When a limit switch in a linear actuator fails, the moving nut runs into a stop at the spindle's end, and this part softens the knock. It sits on a 5.94 mm stub between two steel washers of 12 mm diameter, which are held 1.7 mm apart, all inside a rod of 16 mm bore. The force can reach 1,500 N, but only in a fault. In normal service the part just turns with the spindle, in PAO grease, from −20 to +45 °C. Annual quantity 20,000.

A plain ring between flat washers needs no mould, so I cut it from 2 mm NBR sheet with a steel-rule die. NBR stands the grease.

The ring is 6 mm inside, to sit on the stub, and 12 mm outside, to use the washers' whole face. Being 2 mm thick in a 1.7 mm gap, it is always squeezed by 0.3 mm, so the washers cannot rattle. The rod's bore leaves 2 mm all round for the rubber to bulge.

It cannot carry the full force elastically: 1,500/(π/4 × (12² − 6²)) = 18 MPa will press it nearly flat. It takes the first shock, and whether it survives repeated faults is still to be tested.

The part in build123d (millimetres):

```python
"""Buffer."""

from build123d import *

CUT = Mode.SUBTRACT
CENTRE = [(0, 0)]
STUB_D = 6
WASHER = (6.4, 12, 1.6)
BUFFER = 2


def discs(d, at=CENTRE):
    with BuildSketch() as sketch:
        with Locations(*at):
            Circle(d / 2)
    return sketch.sketch


def prism(sketch, z0, z1, angle=0):
    """The sketch, drawn from z0 to z1, and narrowing by a draft angle on the way."""
    solids = [Solid.extrude(face.moved(Pos(Z=z0)), (0, 0, z1 - z0)) for face in sketch.faces()]
    if angle:
        neutral = Plane((0, 0, z0), z_dir=(0, 0, z1 - z0))
        solids = [solid.draft([face for face in solid.faces() if face.bounding_box().size.Z > 1e-3], neutral, angle) for solid in solids]
    return Part(solids)


def bore(d, z0, z1, at=CENTRE, angle=0):
    add(prism(discs(d, at), z0, z1, angle), mode=CUT)


def boss(d, z0, z1, at=CENTRE, angle=0):
    add(prism(discs(d, at), z0, z1, angle))


inner = STUB_D
outer = WASHER[1]
height = BUFFER

with BuildPart() as part:
    boss(outer, 0, height)
    bore(inner, 0, height)

result = part.part
```
